Six breaker poles, three a side at 25.4 mm pitch, rest on this insulating roof over the live bars of a 480 V panel. With the datum at the middle of the centre row in the plane of the steel rails' faces, the rails (2 mm web) run at ±132.6 mm and have 3.4 mm holes at ±129.3 and 3 x 10 slots at ±133.6, 8.75 above and below. Breakers rest 11 mm in front, with feet hooking in at ±118. Three connectors 12.7 mm wide, of different phases, come through to pads 16 mm in front: the upper spans -29 to 16 mm, the middle ±16, the lower -16 to 29, each needing 1.5 mm of air round it. Three bars 25 mm wide lie 9 mm behind at 0 and ±54, the centre one wrapped in 0.5 mm film. A tray behind them, the back insulator, has side walls outside ±80.5 and 2.5 mm flanges out to ±102.2, with their fronts in the datum plane; it is held to the part at ±90, 12.7 below the datum. Breakers and wires pull down with 30 N. Five stack at 76.2 mm in each panel, 100,000 a year.

Insulation, breaker seats and rail fixings belong in one moulding at this volume. PC V0 resists flame and is tough enough for snap fingers. Most walls are near 2.5 mm, and everything draws front to back without slides.

The deck lies 11 mm in front of the rails. A partition below each row stands 26.5 mm high between the connectors, which carries the air path between phases over its top, and drops to a low guide under the breakers. Each connector opening is 15.7 mm wide.

At each breaker foot two slits free a tongue that bears on the foot, with a 6 mm slot beyond it.

A 3 mm dowel each side takes the weight: 15 N on 7 mm², about 2 MPa. Two fingers beside it hook behind the rail with 0.9 mm barbs. Windows in front of the barbs let the tool form them.

Behind the deck, cross walls lie on the bars, and bosses take the tray's screws. The part is 76.0 mm long, leaving a 0.2 mm seam.

The model, in FreeCAD:

```python
"""Phase cover. Roofs the bus for three rows and seats six breaker poles. Origin: the middle of its middle row, in the plane of the rail faces."""

import FreeCAD as App
import Part
from FreeCAD import Vector
from math import radians, sin, tan

INCH = 25.4
SIDES = (-1, 1)
ROW_PITCH = INCH
COVER_ROWS = 3
COVER_PITCH = COVER_ROWS * ROW_PITCH
ROW_YS = [(k - (COVER_ROWS - 1) / 2) * ROW_PITCH for k in range(COVER_ROWS)]
RAIL_DEPTH = 24
RAIL_T = 2
DOWEL_X = 129.3
DOWEL_D = 3
DOWEL_LENGTH = 3
DOWEL_LEAD = 0.6
WALL = 2.5
RIB = 1.9
ROOT_RADIUS, INSIDE_RADIUS = 0.6, 1
DRAFT = 0.6
SEAM = 0.2
AIR_GAP = 1.5  # breaks a creepage path; UL 67 counts gaps up to 0.33 as closed
DECK_TOP = 11
DECK_UNDER = DECK_TOP - WALL
SKIRT_IN, SKIRT_OUT, SHELF_OUT = 120.8, 123, 131.5
PARTITION_T = 2.2
PARTITION_YS = [(k - COVER_ROWS / 2) * ROW_PITCH for k in range(COVER_ROWS)]  # one below each row, so that all pole spaces are alike
COVER_LOW = PARTITION_YS[0] - PARTITION_T / 2
COVER_HIGH = COVER_LOW + COVER_PITCH - SEAM
CROSS_WALL_YS = PARTITION_YS + [COVER_HIGH - PARTITION_T / 2]
PARTITION = [(21, 26.5, 3), (33, 17, 2), (33.5, 2, INSIDE_RADIUS), (36, 2, INSIDE_RADIUS), (36.5, 5), (45, 2),
             (95, 2, ROOT_RADIUS), (95.5, 3), (102, 3), (102.5, 0)]  # x, height over the deck, radius
TONGUE_ROOT, TONGUE_SLOPE, TONGUE_END = 105, 108.5, 114.8
TONGUE_ROOT_WIDTH, TONGUE_END_WIDTH = 13.2, 10
TONGUE_SLIT, TONGUE_DROP = 2.6, 1.2
STUB_END, STUB_WIDTH = 111.5, 5
GUSSET_HEIGHT, GUSSET_TOE = 9, 131
DIMPLE_XS, DIMPLE_D, DIMPLE_SINK = (50, 94.5), 9, 0.2
CLIP_OUT, CLIP_LENGTH, CLIP_HEIGHT = 140.5, 38, 10
CLIP_WALL_IN, CLIP_WALL_LENGTH = 130, 36
CLIP_WINDOW_IN, CLIP_WINDOW_OUT, CLIP_WINDOW_LENGTH = 131.8, 137.8, 11.5
FINGER_PITCH, FINGER_WIDTH, FINGER_T, FINGER_OUT = 17.5, 9, 1.6, 135
BARB, BARB_LENGTH, BARB_LAND, BARB_LEAD, BARB_PLAY = 0.9, 3.5, 0.5, 0.4, 0.25
FINGER_CATCH, FINGER_UNDER = -RAIL_T - BARB_PLAY, CLIP_HEIGHT - FINGER_T
CELL_WIDTH = 36
APRON_OUT, APRON_DEPTH = 33, 2
SADDLE_IN, SIDE_WALL_OUT = 42, 80.4
BRIDGE_DEPTH = 5
SPUR_ROOT, SPUR_TIP, SPUR_LEAD = 6, 2.5, 1
COVER_SCREW_X, COVER_SCREW_Y, COVER_BOSS_D = 90, PARTITION_YS[1], 7.4
COVER_SCREW_PILOT = 2.8
BUS_FACE = 15
BUS_SINK = RAIL_DEPTH - BUS_FACE
WRAP_T = 0.5
CELL_DEPTH = BUS_SINK - WRAP_T
PAD_END = 16
LINK_WIDTH = 12.7
LINK_REACH = 29
BARRIER_WIDTH = 204.4
PAN_T = WALL


def lean(height):
    """How far a drafted face moves over that height."""
    return height * tan(radians(DRAFT))


def symmetric(half):
    """An outline from its right half, which is given from the middle outward."""
    return [(-x, *rest) for x, *rest in reversed(half)] + list(half)


def outline(points):
    """A face through the points; a third number is the radius at that corner."""
    corners = [Vector(point[0], point[1], 0) for point in points]
    edges, ends = [], []
    for k, corner in enumerate(corners):
        first = last = corner
        if any(points[k][2:]):
            radius = points[k][2]
            back = (corners[k - 1] - corner).normalize()
            ahead = (corners[(k + 1) % len(corners)] - corner).normalize()
            half = back.getAngle(ahead) / 2
            first, last = corner + back * (radius / tan(half)), corner + ahead * (radius / tan(half))
            middle = corner + (back + ahead).normalize() * (radius / sin(half) - radius)
            edges.append(Part.Arc(first, middle, last).toShape())
        ends.append((first, last))
    for (_, start), (end, _) in zip(ends, ends[1:] + ends[:1]):
        if (end - start).Length > 1e-6:  # an arc may take up the whole side
            edges.append(Part.LineSegment(start, end).toShape())
    return Part.Face(Part.Wire(Part.sortEdges(edges)[0]))


def lengthwise(section, y0, y1):
    """Extrudes a section (x, z) from y0 to y1."""
    place = App.Placement(Vector(0, y0, 0), App.Rotation(Vector(1, 0, 0), 90))
    return section.transformed(place.toMatrix()).extrude(Vector(0, y1 - y0, 0))


def crosswise(section, x0, x1):
    """Extrudes a section (y, z) from x0 to x1."""
    place = App.Placement(Vector(x0, 0, 0), App.Rotation(Vector(1, 1, 1), 120))
    return section.transformed(place.toMatrix()).extrude(Vector(x1 - x0, 0, 0))


def wedge(x0, x1, y0, y1, root, tip):
    """A drafted block that stands on a rectangle at the height root and ends at tip."""
    x, y, height = (x1 - x0) / 2, (y1 - y0) / 2, abs(tip - root)
    step = lean(height)
    block = Part.makeWedge(-x, 0, -y, step - y, step - x, x, height, y, y - step, x - step)
    block.Placement = App.Placement(Vector((x0 + x1) / 2, (y0 + y1) / 2, root),
                                    App.Rotation(Vector(1, 0, 0), 90 if tip > root else -90))
    return block


def pocket(x0, x1, y0, y1, mouth, floor, corner=INSIDE_RADIUS):
    """The core of a drafted pocket with rounded corners."""
    core = wedge(x0, x1, y0, y1, mouth, floor)
    core = core.makeFillet(corner, [e for e in core.Edges if is_upright(e)])
    return core.makeFillet(ROOT_RADIUS, [e for e in core.Edges if at_height(e, floor)])


def is_upright(edge):
    return edge.BoundBox.ZLength > 0.99 * edge.Length


def at_height(edge, z):
    return abs(edge.CenterOfMass.z - z) < 0.001


def edges_between(part, x0, x1):
    """The edges of a part whose middle lies between x0 and x1, without those at its two ends."""
    return [e for e in part.Edges
            if x0 < e.CenterOfMass.x < x1 and CROSS_WALL_YS[0] < e.CenterOfMass.y < CROSS_WALL_YS[-1]]


def rib_section(low, high, root, tip, rounded=SIDES):
    """The section of a drafted rib between low and high; rounded: the sides on which its root has a radius."""
    radius = ROOT_RADIUS * tan(radians(45 + DRAFT / 2))
    halves = []
    for s, side in zip(SIDES, (low, high)):
        half = [(side, root)]
        if s in rounded:
            half = [(side + s * ROOT_RADIUS, root), (side, root, radius)]
        halves.append(half + [(side - s * lean(abs(tip - root)), tip)])
    return outline(halves[0] + halves[1][::-1])


def rib(x0, x1, y0, y1, root, tip, rounded=SIDES):
    """A drafted rib that stands on a rectangle at the height root and ends at tip."""
    (along, sides), (across, ends) = sorted([(lengthwise, (x0, x1)), (crosswise, (y0, y1))], key=lambda way: way[1][1] - way[1][0])
    blade = along(rib_section(*sides, root, tip, rounded), *ends)
    return blade.common(across(rib_section(*ends, root, tip, ()), sides[0] - WALL, sides[1] + WALL))


def boss(x, y, diameter, root, tip):
    """A drafted boss that stands at the height root and ends at tip."""
    height = abs(tip - root)
    return Part.makeCone(diameter / 2, diameter / 2 - lean(height), height, Vector(x, y, root), Vector(0, 0, tip - root))


def cored_hole(x, y, diameter, floor, mouth):
    """The core of a moulded hole, which widens from the diameter at its floor."""
    depth = abs(mouth - floor)
    return Part.makeCone(diameter / 2, diameter / 2 + lean(depth), depth, Vector(x, y, floor), Vector(0, 0, mouth - floor))


def inner_sides(y):
    """The sides of a partition that have deck beside them."""
    return [s for s in SIDES if s * y < ROW_PITCH]


def partition(y):
    """The wall between two rows: high between the connectors, a low guide under the breakers."""
    edge = [(x, DECK_TOP + height, *radius) for x, height, *radius in PARTITION]
    blade = crosswise(rib_section(y - PARTITION_T / 2, y + PARTITION_T / 2, DECK_TOP, edge[0][1], inner_sides(y)), -SKIRT_IN, SKIRT_IN)
    return blade.common(lengthwise(outline(symmetric(edge)), y - WALL, y + WALL))


def bridge(y):
    """The rib behind a partition, from the side wall over the foot slots to the skirt. Its spur keeps the back insulator's wall from spreading."""
    start, back, spur = SIDE_WALL_OUT - RIB / 2, DECK_UNDER - BRIDGE_DEPTH, BARRIER_WIDTH / 2 + 2 * SEAM
    low, high = y - PARTITION_T / 2, y + PARTITION_T / 2
    blade = crosswise(rib_section(low, high, DECK_UNDER, -BUS_SINK, inner_sides(y)), 0, STUB_END)
    blade = blade.fuse(crosswise(rib_section(low, high, DECK_UNDER, -BUS_SINK, ()), STUB_END, SKIRT_OUT))
    blade = blade.common(lengthwise(outline([
        (start, DECK_UNDER), (start, back), (spur, back, ROOT_RADIUS), (spur + lean(back + PAN_T), -PAN_T),
        (spur + SPUR_LEAD, -PAN_T - SPUR_LEAD), (spur + SPUR_TIP, -PAN_T - SPUR_LEAD), (spur + SPUR_ROOT, back, ROOT_RADIUS),
        (SKIRT_OUT, back), (SKIRT_OUT, DECK_UNDER)]), y - WALL, y + WALL))
    link = Part.makeBox(SKIRT_IN - TONGUE_ROOT, PARTITION_T, WALL, Vector(TONGUE_ROOT, low, DECK_UNDER))
    return blade.fuse(link).removeSplitter()


def snap_finger():
    """A springy hook that hangs from the clip wall and catches behind the rail's web."""
    catch, under, tip, inside = FINGER_CATCH, FINGER_UNDER, FINGER_CATCH - BARB_LENGTH, FINGER_OUT - FINGER_T
    finger = lengthwise(outline([
        (SHELF_OUT, CLIP_HEIGHT), (FINGER_OUT - lean(CLIP_HEIGHT - catch), CLIP_HEIGHT), (FINGER_OUT, catch),
        (FINGER_OUT + BARB, catch), (FINGER_OUT + BARB, catch - BARB_LAND), (FINGER_OUT - BARB_LEAD, tip),
        (inside + lean(under - tip), tip), (inside, under, ROOT_RADIUS), (CLIP_WINDOW_IN + lean(under - WALL), under, ROOT_RADIUS),
        (CLIP_WINDOW_IN, WALL), (SHELF_OUT, WALL)]), -FINGER_WIDTH, FINGER_WIDTH)
    return finger.common(crosswise(outline(symmetric([
        (FINGER_WIDTH / 2, CLIP_HEIGHT), (FINGER_WIDTH / 2, under), (FINGER_WIDTH / 2 - lean(under - tip), tip)])),
        CLIP_WALL_IN, CLIP_OUT))


def deck_half():
    """The right half of the plate that the breakers lie on; its edge slopes to lead their feet in."""
    root, stub = TONGUE_ROOT_WIDTH / 2, (ROW_PITCH - STUB_WIDTH) / 2
    deck = lengthwise(outline([(0, DECK_UNDER), (TONGUE_END, DECK_UNDER), (TONGUE_END, DECK_TOP - TONGUE_DROP), (TONGUE_SLOPE, DECK_TOP), (0, DECK_TOP)]),
                      COVER_LOW, COVER_HIGH)
    # Two slits in each row leave a tongue that bears on the breaker's foot.
    sides = Part.makePolygon([Vector(x, y, 0) for x, y in (
        (TONGUE_ROOT, root), (TONGUE_END, TONGUE_END_WIDTH / 2), (TONGUE_END, ROW_PITCH / 2),
        (STUB_END, ROW_PITCH / 2), (STUB_END, stub), (TONGUE_ROOT, root + TONGUE_SLIT))])
    end = Part.Arc(Vector(TONGUE_ROOT, root + TONGUE_SLIT, 0),
                   Vector(TONGUE_ROOT - TONGUE_SLIT / 2, root + TONGUE_SLIT / 2, 0),
                   Vector(TONGUE_ROOT, root, 0)).toShape()
    slit = Part.Face(Part.Wire(sides.Edges + [end])).extrude(Vector(0, 0, DECK_TOP))
    slits = [slit, slit.mirror(Vector(0, 0, 0), Vector(0, 1, 0))]
    for y in ROW_YS:
        for slit in slits:
            deck = deck.cut(slit.translated(Vector(0, y, 0)))
        # Two shallow dimples in each pole space
        for x in DIMPLE_XS:
            deck = deck.cut(Part.makeCylinder(DIMPLE_D / 2, DIMPLE_SINK, Vector(x, y, DECK_TOP - DIMPLE_SINK)))
    return deck.removeSplitter()


def cover_foot():
    """Skirt and shelf, which sit on the right rail, with a gusset in each row and the clip."""
    slant = lean(DECK_UNDER)
    foot = lengthwise(outline([(SKIRT_IN, DECK_TOP), (SKIRT_IN, DECK_UNDER), (SKIRT_IN + slant, 0), (SHELF_OUT, 0), (SHELF_OUT, WALL),
                               (SKIRT_OUT + slant, WALL, INSIDE_RADIUS), (SKIRT_OUT, DECK_TOP)]), COVER_LOW, COVER_HIGH)
    foot = foot.common(crosswise(outline([(COVER_LOW + slant, 0), (COVER_LOW, DECK_UNDER), (COVER_LOW, DECK_TOP),
                                          (COVER_HIGH, DECK_TOP), (COVER_HIGH, DECK_UNDER), (COVER_HIGH - slant, 0)]), 0, SHELF_OUT))
    gusset = crosswise(rib_section(-RIB / 2, RIB / 2, WALL, GUSSET_HEIGHT), SKIRT_IN, SHELF_OUT)
    gusset = gusset.common(lengthwise(outline([(SKIRT_OUT, WALL), (GUSSET_TOE, WALL), (SKIRT_OUT, GUSSET_HEIGHT)]), -RIB, RIB))
    foot = foot.multiFuse([gusset.translated(Vector(0, y, 0)) for y in ROW_YS]).removeSplitter()
    # The corners between the gussets and the skirt
    foot = foot.makeFillet(ROOT_RADIUS, [e for e in edges_between(foot, SKIRT_OUT, SKIRT_OUT + WALL)
                                         if e.CenterOfMass.z < GUSSET_HEIGHT - SEAM
                                         and any(abs(e.CenterOfMass.y - y) < RIB for y in ROW_YS)])
    # Clip: a frame with two windows, a wall, and two fingers
    frame = Part.makeBox(CLIP_OUT - SHELF_OUT, CLIP_LENGTH, WALL, Vector(SHELF_OUT, -CLIP_LENGTH / 2, 0))
    for s in SIDES:
        frame = frame.cut(Part.makeBox(CLIP_WINDOW_OUT - CLIP_WINDOW_IN, CLIP_WINDOW_LENGTH, WALL,
                                       Vector(CLIP_WINDOW_IN, s * FINGER_PITCH / 2 - CLIP_WINDOW_LENGTH / 2, 0)))
    foot = foot.fuse(frame).removeSplitter()
    foot = foot.makeFillet(INSIDE_RADIUS, [e for e in foot.Edges if is_upright(e) and abs(e.CenterOfMass.x - SHELF_OUT) < 0.01
                                           and abs(abs(e.CenterOfMass.y) - CLIP_LENGTH / 2) < 0.01])
    wall = rib(CLIP_WALL_IN, CLIP_WINDOW_IN, -CLIP_WALL_LENGTH / 2, CLIP_WALL_LENGTH / 2, WALL, CLIP_HEIGHT, rounded=[-1])
    foot = foot.fuse(wall).removeSplitter()
    finger = snap_finger()
    fingers = [finger.translated(Vector(0, s * FINGER_PITCH / 2, 0)) for s in SIDES]
    # A dowel takes the breakers' weight off the fingers and keeps their barbs in mesh
    dowel = boss(DOWEL_X, 0, DOWEL_D, 0, -DOWEL_LENGTH)
    dowel = dowel.makeChamfer(DOWEL_LEAD, [e for e in dowel.Edges if at_height(e, -DOWEL_LENGTH)])
    return foot.multiFuse(fingers + [dowel]).removeSplitter()


cell, screw = CELL_WIDTH / 2, (COVER_SCREW_X, COVER_SCREW_Y)
# Saddles lie on the outer bar; a side wall laps inside the back insulator's and shuts the bus off from the foot slots
saddles = [wedge(SADDLE_IN, SIDE_WALL_OUT - RIB / 2, y - PARTITION_T / 2, y + PARTITION_T / 2, DECK_UNDER, -BUS_SINK) for y in CROSS_WALL_YS]
side_wall = rib(SIDE_WALL_OUT - RIB, SIDE_WALL_OUT, COVER_LOW, COVER_HIGH, DECK_UNDER, -BUS_SINK, rounded=[1])
cover = deck_half().multiFuse(saddles + [side_wall]).removeSplitter()
cover = cover.makeFillet(INSIDE_RADIUS, [e for e in edges_between(cover, SIDE_WALL_OUT - RIB, SIDE_WALL_OUT - RIB / 2) if is_upright(e)])
cover = cover.makeFillet(ROOT_RADIUS, [e for e in edges_between(cover, SADDLE_IN + WALL, SIDE_WALL_OUT) if at_height(e, DECK_UNDER)])
cover = cover.multiFuse([cover_foot()] + [bridge(y) for y in PARTITION_YS]).removeSplitter()
cover = cover.makeFillet(ROOT_RADIUS, [e for e in edges_between(cover, SKIRT_IN - SEAM, SKIRT_OUT) if is_upright(e)])
# A boss takes a screw of the back insulator, so that the bars lie clamped between the two
cover = cover.fuse(boss(*screw, COVER_BOSS_D, DECK_UNDER, 0)).removeSplitter()
cover = cover.cut(cored_hole(*screw, COVER_SCREW_PILOT, DECK_UNDER, 0))
cover = cover.fuse(cover.mirror(Vector(0, 0, 0), Vector(1, 0, 0))).removeSplitter()
cover = cover.multiFuse([partition(y) for y in PARTITION_YS]).removeSplitter()
# Behind the deck a cell in each row boxes in the centre phase; the cross walls lie on its bar
cover = cover.fuse(rib(-cell - RIB, cell + RIB, COVER_LOW, COVER_HIGH, DECK_UNDER, -CELL_DEPTH)).removeSplitter()
for low, high in zip(CROSS_WALL_YS, CROSS_WALL_YS[1:]):
    cover = cover.cut(pocket(-cell, cell, low + RIB / 2, high - RIB / 2, -CELL_DEPTH, DECK_UNDER))
# An apron parts the seam, which opens beside phase A of the next cover, from the connector of phase C: 25.4 through air (UL 67)
cover = cover.fuse(rib(cell + RIB / 4, APRON_OUT, COVER_LOW, COVER_LOW + PARTITION_T, DECK_UNDER, -APRON_DEPTH, rounded=[1])).removeSplitter()
# Openings for the connectors of phases A, B and C, with an air gap round each
gap = LINK_WIDTH / 2 + AIR_GAP
for y, x0, x1 in ((ROW_PITCH, -LINK_REACH, PAD_END), (0, -PAD_END, PAD_END), (-ROW_PITCH, -PAD_END, LINK_REACH)):
    opening = outline([(x0 - AIR_GAP, y - gap, AIR_GAP), (x1 + AIR_GAP, y - gap, AIR_GAP),
                       (x1 + AIR_GAP, y + gap, AIR_GAP), (x0 - AIR_GAP, y + gap, AIR_GAP)])
    cover = cover.cut(opening.translated(Vector(0, 0, DECK_TOP)).extrude(Vector(0, 0, -WALL - ROOT_RADIUS)))
passage = symmetric([(gap, DECK_UNDER), (gap + lean(DECK_UNDER + CELL_DEPTH), -CELL_DEPTH)])
for s in SIDES:
    cover = cover.cut(crosswise(outline([(y - s * ROW_PITCH, z) for y, z in passage]), s * cell - 2 * RIB, s * cell + 2 * RIB))

result = cover.removeSplitter()
Part.show(result)
```
